Job: carry a quadcopter's flight controller, and come off with it without touching anything that holds the arms. Datum is the plate's centre, X to the nose.

It lies in a window of the body's upper plate, 60 mm along X by 50 mm, with 3.3 mm corners. Under it stand four posts, 5 mm thick and tapped M3, at (±20.5, ±18). A deck covers the window 40 mm above the upper plate, on four 6.35 mm posts at (±44, ±29). The controller is 36 mm square and has M3 holes on a 30.5 mm square or M2 holes on a 20 mm square; both must fit. Wires come up from below near the middle.

The board weighs a few tens of grams. Bare contacts may come close to the plate. 2,000 a year, for outdoor use.

With so little load, insulation and easy cutting choose the material: 1.6 mm phenolic laminate, drilled and routed from one side. At 56 x 46 mm the plate has 2 mm of air all round in its window, so it lifts freely out of it. It then leaves sideways under the deck, whose posts stand 81 mm apart in the clear for its 56 mm.

Both board patterns are drilled, 3.2 mm for M3 and 2.2 mm for M2. The post holes are at (±21.5, ±18), 6.8 mm from the nearest 30.5 mm holes, enough for two 5.7 mm button heads side by side. At (±20.5, ±18) the heads on the posts would begin 17.65 mm from the centre and the controller reaches 18 mm, so its square corners would hang 0.35 mm over them and stop the screws from coming out. The extra 1 mm clears the controller by 0.65 mm. The posts have to move with their holes, so the designer of the body's lower plate, on which they stand, is asked to move the holes at their feet out by the same 1 mm, to (±21.5, ±18). An 11 mm hole in the middle and four triangular windows round it let wires through. The windows stop 17 mm from the centre, which leaves a closed rim at least 6 mm wide to carry the posts.

CAD program (build123d, mm):

```python
"""Controller plate. Lies in the upper plate's window on four posts, and comes off without loosening the arms."""

from build123d import *

M3_CLEAR = 3.2
M2_CLEAR = 2.2
CORNER_R = 1.3  # least inside radius of outlines and windows
PLATE_T = 1.6
STACK = 30.5  # flight controller and power board pattern, M3
MINI_STACK = 20  # flight controller pattern, M2
HATCH_POST = (21.5, 18)  # set out along X, so that the 30.5 pattern stays free and the screws come out past a 36 mm controller
HATCH_L, HATCH_W, HATCH_GAP = 60, 50, 2
ROSE_HOLE_D = 11
HATCH_ROSE = (7.5, 17, 9.5)  # apex, base and half width of the four triangular windows
QUADRANTS = [(1, 1), (-1, 1), (-1, -1), (1, -1)]


def four(*points):
    """Each point with its mirror images about both axes."""
    return [(sx * x, sy * y) for x, y in points for sx, sy in QUADRANTS]


def rounded(corners):
    """A face through corners (x, y, radius)."""
    with BuildSketch() as shape:
        Polygon(*[c[:2] for c in corners], align=None)
        for x, y, radius in corners:
            if radius:
                fillet(shape.vertices().sort_by_distance((x, y, 0))[0], radius)
    return shape.sketch


def rose(apex, base, half):
    """A round hole amid four triangular windows."""
    window = rounded([(apex, 0, CORNER_R), (base, -half, CORNER_R), (base, half, CORNER_R)])
    with BuildSketch() as windows:
        Circle(ROSE_HOLE_D / 2)
        with PolarLocations(0, 4):
            add(window)
    return windows.sketch


windows = rose(*HATCH_ROSE)
with BuildPart() as plate:
    with BuildSketch():
        RectangleRounded(HATCH_L - 2 * HATCH_GAP, HATCH_W - 2 * HATCH_GAP, CORNER_R)
        add(windows, mode=Mode.SUBTRACT)
        with Locations(*four((STACK / 2, STACK / 2), HATCH_POST)):
            Circle(M3_CLEAR / 2, mode=Mode.SUBTRACT)
        with GridLocations(MINI_STACK, MINI_STACK, 2, 2):
            Circle(M2_CLEAR / 2, mode=Mode.SUBTRACT)
    extrude(amount=PLATE_T)

result = plate.part
```
